- Covers the first 2 m of a gear rack's line beside a robot track, against dust and shoes. The rack begins partway along; before it, the side must be closed too.
- Datum: middle of the 2 m length, on the screw line, at the top of the supporting rib. Outward is away from the rail.
- M6 screws into the rib at x = −850, 0 and 850.
- Rack: from x = 250 on, its back 55 outward, its tooth tips 84 outward, its top 24 up.
- The rack's seat runs on to the left end: 5 below the rib's top, from 55 to 73 outward, with M8 threads every 125 mm, 64 outward.
- Guide blocks pass along the inner side: their bodies reach to 8 inward of the screw line, 4.5 up; their flanges reach to 9 outward, 33 up.
- A pinion meshes with the rack from outside. With the end stop pressed home it reaches back to x = 239, measured 1 outside the tooth tips.
- The next cover follows end to end.
- 40 a year; no load but its own weight and a stray foot.

One folded strip of 2 mm S235 does both jobs, so there's no seam where the rack begins. It is 1,998 long, which leaves 2 mm to the next cover.

A foot lies on the rib under the screws. A web rises 14 mm outside the screw line, and the top runs out over the tooth tips with its underside 24 up, so it rests on the rack. The web stands 4 mm outside the blocks' flanges, and the 2 mm foot passes under their bodies.

Left of the rack the top is narrower and folds down into a 30 mm lip, 69 to 71 outward, which stands on the rack's seat and closes the side as far as x = 247. A lip out at the tooth tips has to end before the pinion, at x = 219 to be 20 mm clear at the end stop, and leaves 31 mm of the side open. Further in, the lip stays 7 mm clear of the pinion, whose teeth reach in to 78 outward, and can run on to the rack. A 3 mm relief cut ends it there and separates the folded part from the flat one, so the bend doesn't tear. Only that slit stays open.

The lip also carries the top. With nothing under it, a person's 800 N, 55 mm outside the web, turn it with 44 N m, but the sheet at a screw, some 40 mm of it, gives way at 40 × 2² / 4 × 235 = 9.4 N m. On the lip, that load goes straight down into the seat. The worst place is then midway between web and lip, which are 56 mm apart: 800 × 0.056 / 4 = 11.2 N m, while the 80 mm of sheet under a shoe bear 80 × 2² / 4 × 235 = 18.8 N m.

Laser cutting and folding suit 40 a year, with 7.5 mm holes to take up the fold's error.

The part in CadQuery (millimetres):

```python
"""First rack cover. Its lip stands on the rack's seat, carries the top and closes the side up to x = 247, inside the pinion's reach.

x = 0 is the middle of the length and z = 0 the top of the rib, but y = 0 is the track's middle: the screw line lies at y = -406, and outward is -y.
RACK_X and LIP_END count from the track's left end, 1000 left of x = 0.
"""

import cadquery as cq

SEAT_STEP = 5
RACK = 29
RACK_X = 1250
RACK_TIP_Y = 490
SEAM = 2
STRIP_L, STRIP_T, STRIP_W, STRIP_LIP = 2000, 2, 72, 30
STRIP_FOOT, STRIP_SCREW_Y, STRIP_SCREW_XS = 28, 406, (-850, 0, 850)
STRIP_RISE = RACK - SEAT_STEP + STRIP_T / 2
STRIP_WEB_Y = RACK_TIP_Y - STRIP_W + STRIP_T
LIP_Y = 476  # on the rack's seat, and 7 clear of the pinion's teeth
LIP_RELIEF, LIP_END = (3, 6), RACK_X  # the relief's width, and how far it reaches in from the lip
TRAY_T = 2.5
SHEET_HOLE = 7.5  # M6 through folded sheet
EDGE_BREAK = 0.25

# Corners of the folded sections: y, z and bend radius
HALF_T = STRIP_T / 2
INSIDE, OUTSIDE = STRIP_T, 2 * STRIP_T
UNDERSIDE = [
    (STRIP_FOOT - STRIP_WEB_Y, 0, 0),
    (-STRIP_WEB_Y - HALF_T, 0, OUTSIDE),
    (-STRIP_WEB_Y - HALF_T, STRIP_RISE - HALF_T, INSIDE),
]
UPPER_SIDE = [
    (-STRIP_WEB_Y + HALF_T, STRIP_RISE + HALF_T, OUTSIDE),
    (-STRIP_WEB_Y + HALF_T, STRIP_T, INSIDE),
    (STRIP_FOOT - STRIP_WEB_Y, STRIP_T, 0),
]
RACK_COVER_LINE = [
    *UNDERSIDE,
    (-RACK_TIP_Y, STRIP_RISE - HALF_T, 0),
    (-RACK_TIP_Y, STRIP_RISE + HALF_T, 0),
    *UPPER_SIDE,
]
LIPPED_LINE = [
    *UNDERSIDE,
    (-LIP_Y + HALF_T, STRIP_RISE - HALF_T, INSIDE),
    (-LIP_Y + HALF_T, STRIP_RISE - STRIP_LIP, 0),
    (-LIP_Y - HALF_T, STRIP_RISE - STRIP_LIP, 0),
    (-LIP_Y - HALF_T, STRIP_RISE + HALF_T, OUTSIDE),
    *UPPER_SIDE,
]


def folded_strip(line, start, end):
    """A folded sheet from x = start to x = end."""
    strip = (
        cq.Workplane("YZ", origin=(start, 0, 0))
        .polyline([(y, z) for y, z, _ in line])
        .close()
        .extrude(end - start)
    )
    for y, z, radius in line:
        if radius:
            bend = cq.selectors.NearestToPointSelector(((start + end) / 2, y, z))
            strip = strip.edges(bend).fillet(radius)
    return strip


step = LIP_END - STRIP_L / 2
strip_end = (STRIP_L - SEAM) / 2

holes = (
    cq.Workplane("XY")
    .pushPoints([(x, -STRIP_SCREW_Y) for x in STRIP_SCREW_XS])
    .circle(SHEET_HOLE / 2)
    .extrude(STRIP_T)
)
relief = (
    cq.Workplane("XY")
    .box(LIP_RELIEF[0], 2 * LIP_RELIEF[1], 4 * STRIP_LIP, centered=(False, False, True))
    .translate((step - LIP_RELIEF[0], -LIP_Y - LIP_RELIEF[1], 0))
)
strip = (
    folded_strip(LIPPED_LINE, -strip_end, step)
    .union(folded_strip(RACK_COVER_LINE, step, strip_end))
    .cut(holes)
    .cut(relief)
)

# The square outside edges, but for the short ones across the sheet
relief_edges = strip.edges("|X").filter(lambda edge: edge.Length() < LIP_RELIEF[0] + 0.1)
strip = (
    strip.edges("(not |X) or <Y or >Y or <Z")
    .add(relief_edges)
    .filter(lambda edge: edge.Length() > TRAY_T + 0.1)
    .chamfer(EDGE_BREAK)
)

result = strip
```
